This shaft takes a gearbox's torque along a sanding head's roof to a toothed belt. Datum: outer face of the belt-side bearing; plus toward the gearbox; mm.

- Bearings: two 6202, bore 15, width 11. Their housings stop them from outside at 0 and 258. Leave 0.5 end float.
- Belt pulley: bore 15 with a 5 mm keyway, hub from −9 to −32, outside the bearing. A recess in its outer end takes a washer that keeps it on. A loose spacer fills −9 to 0.
- Coupling hub: bore 15 with a 5 mm keyway, from 271 to 296.
- Torque 11 N m, peak 33. The belt pulls sideways at −23 with 500 N, peak 1,090.
- 600 rpm, dusty. Pulley and hub are slid on by hand.
- 30 a year.

Bending beside the belt-side bearing governs. At peak, 1,090 N acts 28.5 mm from the bearing's middle: 31 N m over 331 mm³ is 94 MPa at 15 mm diameter, and torsion adds 50 MPa. C45 carries that without hardening.

The shaft is turned from 20 mm bar, whose full diameter remains between the bearings. Its ends are shoulders 235.5 mm apart. With two 11 mm bearings outside them that makes 257.5 mm, which leaves the 0.5 mm of float in 258.

The bearing seats are ground to 15.01 mm for a light press fit. Everything outside them is 14.97 mm, so bearings, pulley and hub slide on freely.

Two keyseats, 5 mm wide, 3 mm deep and 18 mm long, lie under pulley and hub. The belt end stops at −31.5, 0.5 mm short of the hub's face, so the washer presses on the pulley and not on the shaft. An M6 thread there, 18 mm deep, takes its screw.

The model, in OpenSCAD:

```openscad
// Countershaft, along z, with +z toward the gearbox. The brief's datum, the outer face of the belt-side bearing, lies at z = -262.

$fn = 96;

HOOD_HALF = 262;
PLATE_T = 12;
PLATE_MID = HOOD_HALF - PLATE_T / 2;
SLIP = 0.03;
TIGHT = 0.01;
COUNTER_BEARING = [15, 21.4, 35, 11];
WASHER_T = 5;
END_GAP = 0.5;
END_THREAD = 18;
PULLEY_X = -271;
PULLEY_W = 28;
PULLEY_HUB = PULLEY_W - WASHER_T;  // the end washer lies in a recess
SHAFT_END = PULLEY_X - PULLEY_HUB + END_GAP;
KEY_L = 18;
KEY = [5, 3];  // DIN 6885 for a 15 mm shaft: width, depth in the shaft
MOTOR_X = 190;
COLLAR_L = 40;
COLLAR_X = MOTOR_X - COLLAR_L;
GEAR_L = 60;
GEAR_SHAFT_L = 40;
GEAR_X = COLLAR_X - GEAR_L;
BLOCK_T = 20;
BLOCK_SEAT = 16;
STANDS = [-PLATE_MID, -10];  // belt-side block, coupling-side block
COUNTER_D = 15;
COUNTER_BAR = 20;
END_FLOAT = 0.5;
BELT_BEARING_X = STANDS[0] + BLOCK_T / 2 - BLOCK_SEAT;  // outer faces of the two bearings
JAW_BEARING_X = STANDS[1] - BLOCK_T / 2 + BLOCK_SEAT - END_FLOAT;
JAW_HUB = 25;
JAW_GAP = 16;
JAW_X = GEAR_X - GEAR_SHAFT_L - JAW_GAP / 2;
M6 = [6, 1, 5];  // diameter, pitch, tapping drill
EDGE = 0.5;
eps = 0.01;

COUNTER_KEYS = [PULLEY_X - PULLEY_HUB / 2, JAW_X - (JAW_GAP + JAW_HUB) / 2];

width = COUNTER_BEARING[3];


// The turned piece; corners that stand out are chamfered.
module turned() {
    slip_r = (COUNTER_D - SLIP) / 2;
    tight_r = (COUNTER_D + TIGHT) / 2;
    bar_r = COUNTER_BAR / 2;
    bar_from = BELT_BEARING_X + width;
    bar_to = JAW_BEARING_X - width;
    top = JAW_X - JAW_GAP / 2;

    rotate_extrude()
        polygon([
            [0, SHAFT_END],
            [slip_r - EDGE, SHAFT_END],
            [slip_r, SHAFT_END + EDGE],
            [slip_r, BELT_BEARING_X],
            [tight_r, BELT_BEARING_X],
            [tight_r, bar_from],
            [bar_r - EDGE, bar_from],
            [bar_r, bar_from + EDGE],
            [bar_r, bar_to - EDGE],
            [bar_r - EDGE, bar_to],
            [tight_r, bar_to],
            [tight_r, JAW_BEARING_X],
            [slip_r, JAW_BEARING_X],
            [slip_r, top - EDGE],
            [slip_r - EDGE, top],
            [0, top]
        ]);
}

// A drilled hole with the drill's point, down from z = 0.
module blind_hole(d, depth) {
    rotate_extrude()
        polygon([[0, eps], [d / 2, eps], [d / 2, -depth], [0, -depth - 0.3 * d]]);
}

module tapped_hole(size, thread) {
    blind_hole(size[2], thread + 3 * size[1]);
    translate([0, 0, -thread])
        cylinder(d = size[0], h = thread + eps);
}

// The seat of a parallel key, on the +y side of a shaft.
module keyseat(shaft, z, length = KEY_L) {
    translate([0, shaft / 2 - KEY[1], z])
        rotate([-90, 0, 0])
            linear_extrude(shaft)
                hull()
                    for (side = [-1, 1])
                        translate([0, side * (length - KEY[0]) / 2])
                            circle(d = KEY[0]);
}

difference() {
    turned();
    for (z = COUNTER_KEYS)
        keyseat(COUNTER_D, z);
    translate([0, 0, SHAFT_END])
        rotate([180, 0, 0])
            tapped_hole(M6, END_THREAD);
}
```
